- A swinging latch that keeps the foot of a cabinet cover on its hasp and carries a wire seal or an 8 mm padlock.
- All positions are from the rivet's axis, x to the right and y up.
- The hasp is a fixed plate, 2 mm thick, from x = -51 to -11, with its top face at y = -7.5. Its single slot is 25 x 2.4 mm, centred at x = -31 and 1.45 mm in front of the cover's face.
- The rivet's shoulder is 6 mm in diameter and 2.2 mm long. A wave washer pressed to 0.7 mm lies between latch and cover.
- The case ends at the hasp, so the space below is open for the seal.
- With a seal fitted, the latch must not lift out. Without one, it swings up by hand and stays up.
- Rain, and prying by hand.
- 12,000 pieces a year.

With open space under the hasp, the seal can hang below it, so the latch needs no bent ear. It is a flat blank of 1.5 mm stainless 304, made by one stroke of a compound die and left unpainted, as paint would rub off at the pivot and slot.

The arm arches from a 14 mm hub and ends in a 16 mm ring that passes down through the slot. The ring's 10 mm hole takes an 8 mm shackle and starts 2 mm below the hasp. Anything threaded through it meets the hasp's underside when the latch is lifted. The slot leaves only 0.45 mm on each side of the latch, too little for a seal's wire to follow.

As it swings, the ring's far edge, 42.2 mm from the pivot, clears the end of the slot by about 2 mm. Beside the ring, the arm's straight lower edge rests on the hasp's top and sets the closed position. The 1.5 mm thickness and the washer together fill the rivet's shoulder, which gives the friction that holds it open.

The part in CadQuery (millimetres):

```python
"""Lower latch. Its ring passes through the hasp and hangs free under the case, for the seal."""

import cadquery as cq

SHEET = 1.5
LOWER_PIVOT = (31, 7.5)
LATCH_HUB = 7
EYE = 9
EYE_W = 15
RING = (-30, -16.5)
SHOULDER = 6


def latch_arm(arch, under):
    """About its rivet: an arched arm, whose lower edge runs through the points of under."""
    tip = cq.selectors.NearestToPointSelector((*under[0], SHEET / 2))
    arm = (
        cq.Workplane("XY")
        .moveTo(0, LATCH_HUB - 1)
        .threePointArc(arch, under[0])
        .polyline([*under[1:], (0, 2 - LATCH_HUB)], includeCurrent=True)
        .close()
        .extrude(SHEET)
    )
    arm = arm.edges("|Z").filter(lambda e: abs(e.Center().y - seat) < 0.01).fillet(0.9)
    arm = arm.edges(tip).fillet(4)
    hub = cq.Workplane("XY").circle(LATCH_HUB).extrude(SHEET)
    rivet = cq.Workplane("XY").circle(SHOULDER / 2 + 0.1).extrude(SHEET)
    return arm.union(hub).cut(rivet)


seat = -LOWER_PIVOT[1]
latch = latch_arm((-20, 9), [(-40, 1), (-35, -15), (-25, -15), (-24, seat), (-10, seat)])
latch = latch.union(cq.Workplane("XY").center(*RING).circle((EYE_W + 1) / 2).extrude(SHEET))
latch = latch.cut(cq.Workplane("XY").center(*RING).circle((EYE + 1) / 2).extrude(SHEET))

result = latch
```
